One depth camera must look ahead and 38° below the horizontal from the head of a truck's sensor pole. Please draw what holds it.

The head's front is a flat vertical steel face with two M4 threads, 42 mm apart. Take the point midway between them as datum. The head ends 51 mm below it, and 17 mm of face is free above the threads. Behind and below the head there is free space for 38 mm back to the pole.

The camera is 84 × 33 × 29 mm and weighs 110 g. It has two M4 threads 40 mm apart across the middle of its back. Its height should be adjustable by a few millimetres. Someone may grab it with 100 N. Indoors; 200 a year.

One bend does the job, so this is a laser-cut strip of 2.3 mm DC01, folded and powder coated.

The upper leg lies flat on the head. It runs down to 59 mm below the datum, 8 mm past the head's lower edge, and only there bends back by 38°. The tilted tab can then pass under the head, and the camera on its front looks down at the right angle.

The tab is 31 mm long, just shorter than the camera, so it stays hidden behind it. Two 4.5 mm holes, 40 mm apart, take the camera's screws. Upright slots 11 mm long at the head allow ±3 mm of height.

The lower part is 60 mm wide, the part on the head 94 mm. With 100 N pulling the camera forwards, 75 mm below the screws, the sheet beside the slots sees 7,500 / (85 × 2.28² / 6) = 102 MPa, which DC01 stands.

CAD program (build123d, mm):

```python
"""Camera bracket, drawn where it sits on the truck: z runs up from the floor, ahead is -y, and the datum midway between the head's threads is (0, -218, 1795)."""

import math
from build123d import *

T2_3 = 2.28
CLEAR = {3: 3.4, 4: 4.5, 5: 5.5, 6: 6.6, 8: 9, 10: 11, 12: 13.5}  # clearance holes, ISO 273 medium
CUT = Mode.SUBTRACT
RIGHT = (1, 0, 0)
POLE_Y = -148
HEAD_DEEP = 70
HEAD_Z = (1744, 1812)
CAMERA, CAMERA_TILT, CAMERA_BEND_Z, CAMERA_SCREW, CAMERA_BOLT = (84, 33, 29), 38, 1736, (21, 1795), 20


def both(x, *rest):
    return [(-x, *rest), (x, *rest)]


def outline(*corners):
    """The face inside the corners (x, y) or (x, y, radius)."""
    points, ends, edges = [Vector(*c[:2]) for c in corners], [], []
    for k, (p, c) in enumerate(zip(points, corners)):
        if len(c) == 2:
            ends.append([p])
            continue
        a, b = (points[k - 1] - p).normalized(), (points[(k + 1) % len(points)] - p).normalized()
        half = math.acos(a.dot(b)) / 2
        ends.append([p + a * (c[2] / math.tan(half)), p + (a + b).normalized() * (c[2] / math.sin(half) - c[2]), p + b * (c[2] / math.tan(half))])
    for here, ahead in zip(ends, ends[1:] + ends[:1]):
        if len(here) == 3:
            edges.append(Edge.make_three_point_arc(*here))
        if (ahead[0] - here[-1]).length > 1e-6:
            edges.append(Edge.make_line(here[-1], ahead[0]))
    face = Face(Wire(edges))
    return face if face.normal_at().Z > 0 else -face


def strip(t, *corners):
    """The section of a bent sheet: one face runs through the corners, the thickness lies to its left."""
    points = [Vector(*c[:2]) for c in corners]
    ways = [(b - a).normalized() for a, b in zip(points, points[1:])]
    other = []
    for p, c, a, b in zip(points, corners, ways[:1] + ways, ways + ways[-1:]):
        q = p + Vector(-a.Y - b.Y, a.X + b.X) * (t / (1 + a.dot(b)))
        other.append((q.X, q.Y) if len(c) == 2 else (q.X, q.Y, c[2] - math.copysign(t, a.cross(b).Z)))
    return outline(*corners, *reversed(other))


def block(x0, x1, y0, y1, z0, z1, mode=Mode.ADD):
    with Locations((min(x0, x1), min(y0, y1), min(z0, z1))):
        Box(abs(x1 - x0), abs(y1 - y0), abs(z1 - z0), align=Align.MIN, mode=mode)


HEAD_FRONT = POLE_Y - HEAD_DEEP
CAMERA_WAY = (math.sin(math.radians(CAMERA_TILT)), -math.cos(math.radians(CAMERA_TILT)))  # down along its back, in y and z
CAMERA_PLACE = Plane((0, HEAD_FRONT - T2_3 + CAMERA_WAY[0] * (CAMERA[1] / 2 + 4), CAMERA_BEND_Z + CAMERA_WAY[1] * (CAMERA[1] / 2 + 4)), x_dir=RIGHT, z_dir=(0, CAMERA_WAY[1], -CAMERA_WAY[0])).location

face, tab = HEAD_FRONT - T2_3, CAMERA[1] - 2
with BuildPart() as part:
    with BuildSketch(Plane.YZ):
        add(strip(T2_3, (face, HEAD_Z[1] - 6), (face, CAMERA_BEND_Z, 2 * T2_3 + 1), (face + CAMERA_WAY[0] * tab, CAMERA_BEND_Z + CAMERA_WAY[1] * tab)))
    extrude(amount=30, both=True)
    block(-47, 47, face, HEAD_FRONT, HEAD_Z[0] + 6, HEAD_Z[1] - 6)
    with BuildSketch(Plane.XZ.offset(-HEAD_FRONT)):
        with Locations(*both(*CAMERA_SCREW)):
            SlotOverall(11, CLEAR[4], rotation=90)
    extrude(amount=T2_3, mode=CUT)
    with Locations(*[CAMERA_PLACE * Pos(*p) for p in both(CAMERA_BOLT, 0)]):
        Cylinder(CLEAR[4] / 2, 3 * T2_3, mode=CUT)

result = part.part
```
